A drone's battery hatch is pressed onto a foam seal by two pairs of flaps that meet on top. This is the flap from one side; its partner from the other side has a loop surface facing down.

1. Datum: the top of the hatch on its centreline. The hatch is arched to a radius of 160 mm. Its shoulders have a 7 mm radius, centred 54 mm out and 13 mm down.
2. The flap is held by a fixed bar on the housing, 4 mm thick and 7 mm high with round ends. Its centre is 64 mm out and 19.5 mm down. Between bar and wall there is 1 mm, and 51 mm of the bar's length is free.
3. The partner reaches 14 mm past the centreline to this side.
4. The seal needs 50 N in all, about 12.5 N from each flap.
5. It is opened by hand at every battery change, and gets wet.
6. 200 a year, two per drone.

Since the partner brings loops, this flap is hook tape with its hooks facing up. It is cut to length and sewn to itself round the bar, so it cannot be lost and needs no fitting on the hatch.

The 1 mm between bar and wall sets the tape's thickness. A width of 50 mm uses the bar with 0.5 mm left at each end.

From the bar it runs up over the shoulder and along the arch to 19.5 mm past the centreline. With the partner's 14 mm this makes a lap of about 33 mm. The pull of 12.5 N then gives 12.5 / (33 x 50) = 0.008 MPa in shear, which hook-and-loop holds easily, while a lifted edge still peels open by hand.

Because the bar lies low beside the hatch, the tape leaves the shoulder steeply. Most of its pull therefore presses on the seal.

CAD program (OpenSCAD, mm):

```openscad
// Hook flap. The origin lies 99 mm below the top of the hatch, on its centreline; Z points up and the bar lies toward +Y.

$fn = 360;

WEBBING = 1;
POD_HALF = 61;
RIM_Z = 79;
HATCH_TOP = 99;
CROWN_R = 160;
SHOULDER_R = 7;
SHOULDER_Z = 86;
FLAP_W = 50;
BAR_D = 4;
BAR_DROP = 3;
BAR_X = POD_HALF + WEBBING + BAR_D / 2;
BAR_Z = RIM_Z + BAR_D / 2;

function spot(y, z, r, angle) = [y + r * sin(angle), z + r * cos(angle)];

// Angle at which a strip leaves round a for round b
function leave_angle(a, b) =
    let (dy = b[0] - a[0], dz = b[1] - a[1])
    atan2(dy, dz) - acos((a[2] - b[2]) / norm([dy, dz]));

// Turn made on a round: forward for a positive radius, backward for a negative one
function turn(r, angle) =
    let (t = angle - 360 * floor(angle / 360))
    r > 0 ? t : t - 360;

// A strip drawn taut over rounds [y, z, radius; negative where it bends the other way]:
// each round with the angles at which the strip meets and leaves it.
function belt(rounds, first, last, i = 0) =
    i == len(rounds) - 1
        ? [concat(rounds[i], [first, last])]
        : let (angle = first + turn(rounds[i][2], leave_angle(rounds[i], rounds[i + 1]) - first))
          concat([concat(rounds[i], [first, angle])], belt(rounds, angle, last, i + 1));

function belt_edges(path, lift) = [
    for (p = path)
        let (a = p[3], b = p[4], n = max(2, ceil(abs(b - a) * $fn / 360)))
        for (i = [0 : n])
            spot(p[0], p[1], p[2] + lift, a + (b - a) * i / n)
];

module strip_section(path, thickness) {
    inner = belt_edges(path, 0);
    outer = belt_edges(path, thickness);
    polygon(concat(inner, [for (i = [len(outer) - 1 : -1 : 0]) outer[i]]));
}

CROWN = [0, HATCH_TOP - CROWN_R, CROWN_R];
SHOULDERS = [for (s = [-1, 1]) [s * (POD_HALF - SHOULDER_R), SHOULDER_Z, SHOULDER_R]];
EYE = -(BAR_D / 2 + WEBBING);
FLAP_END = [
    SHOULDERS[1],
    [BAR_X, BAR_Z - BAR_DROP, EYE],
    [BAR_X, BAR_Z, EYE],
    [SHOULDERS[1][0], SHOULDERS[1][1], -(SHOULDER_R + 2 * WEBBING + 0.2)]
];
HOOK_PATH = belt(concat([CROWN], FLAP_END), -7, -150);

rotate([90, 0, 90])
    linear_extrude(height = FLAP_W, center = true)
        strip_section(HOOK_PATH, WEBBING);
```
